Each end of a robot's rod turns on a hardened steel ball, 13 mm across, and needs a bearing liner between ball and aluminium socket.

Measured from the ball's centre, the socket's bore is 16 mm across and goes 8 mm deep, with a 4 mm corner radius. A groove 16.5 mm across runs from 2.2 to 0.7 mm behind the centre. The floor has a 3 mm hole, through which a screw pushes the liner out.

A spring presses the ball in with 152 N. The rod adds about 230 N crosswise in normal work. The rod swings up to 40° either way, several times a second, in two shifts. The ball must lift straight out when the joint is pulled apart. Grease is allowed. The liner wears and is replaced by the customer. 2,400 a year, plus spares.

This is a wear part, so it should be cheap and run well on steel. Acetal does both, and turning it from rod needs no mould.

The seat is a hemisphere with a 0.7 mm straight land and a small chamfer past the ball's centre, so the ball lifts straight out. The combined load is √(152² + 230²) = 276 N. It leans 57° off the cup's axis, so only some 100 of the ball's 133 mm² bear it. That is 2.8 MPa, which acetal carries easily.

The outside is 16.06 mm, a light press fit. Pressing closes the seat by about as much, so I cut it to 13.10 mm to leave 0.04 mm of play. The wall is about 1.5 mm.

A small bead, 16.36 mm across, clicks into the socket's groove and stops the cup creeping out. A 1.2 mm hole in the bottom lets trapped air and grease escape.

CAD program (build123d, mm):

```python
"""Cup."""

from math import acos, sin, tan
from build123d import *

BALL_D = 13
BALL_PLAY = 0.04
CUP_D, CUP_DEPTH, CUP_LIP, CUP_CORNER, CUP_TIGHT, CUP_VENT = 16, 8, 1, 4, 0.06, 1.2
BEAD = 0.15
BEAD_Z = -2.2
BEAD_W = 1.5


def outline(corners, plane=Plane.XY):
    """A sketch through corners (x, y), or (x, y, radius) where a corner is rounded."""
    spots = [Vector(c[0], c[1]) for c in corners]
    with BuildSketch(plane) as sketch:
        with BuildLine():
            ends = []
            for i, (corner, spot) in enumerate(zip(corners, spots)):
                if len(corner) == 2:
                    ends.append((spot, spot))
                    continue
                back, on = (spots[i - 1] - spot).normalized(), (spots[(i + 1) % len(spots)] - spot).normalized()
                half, radius = acos(back.dot(on)) / 2, corner[2]
                ends.append((spot + back * (radius / tan(half)), spot + on * (radius / tan(half))))
                ThreePointArc(ends[-1][0], spot + (back + on).normalized() * (radius / sin(half) - radius), ends[-1][1])
            for (_, a), (b, _) in zip(ends, ends[1:] + ends[:1]):
                if (a - b).length > 1e-6:
                    Line(a, b)
        make_face()
    return sketch.sketch


def spin(corners, mode=Mode.ADD):
    """Revolves a half section (radius, z) about the z axis."""
    revolve(outline(corners, Plane.XZ), Axis.Z, mode=mode)


def cup_section():
    """Pressing in closes the seat by the fit's interference, so it is cut that much larger."""
    r, seat = (CUP_D + CUP_TIGHT) / 2, (BALL_D + BALL_PLAY + CUP_TIGHT) / 2
    bead = [(r, BEAD_Z + 0.1), (r + BEAD, BEAD_Z + 0.7), (r + BEAD, BEAD_Z + BEAD_W - 0.4), (r, BEAD_Z + BEAD_W - 0.1)]
    return [(0, -CUP_DEPTH), (r, -CUP_DEPTH, CUP_CORNER + 0.2), *bead, (r, CUP_LIP), (seat + 0.3, CUP_LIP), (seat, CUP_LIP - 0.3),
            (seat, -seat, seat), (0, -seat)]


with BuildPart() as cup:
    spin(cup_section())
    Hole(CUP_VENT / 2)

result = cup.part
```
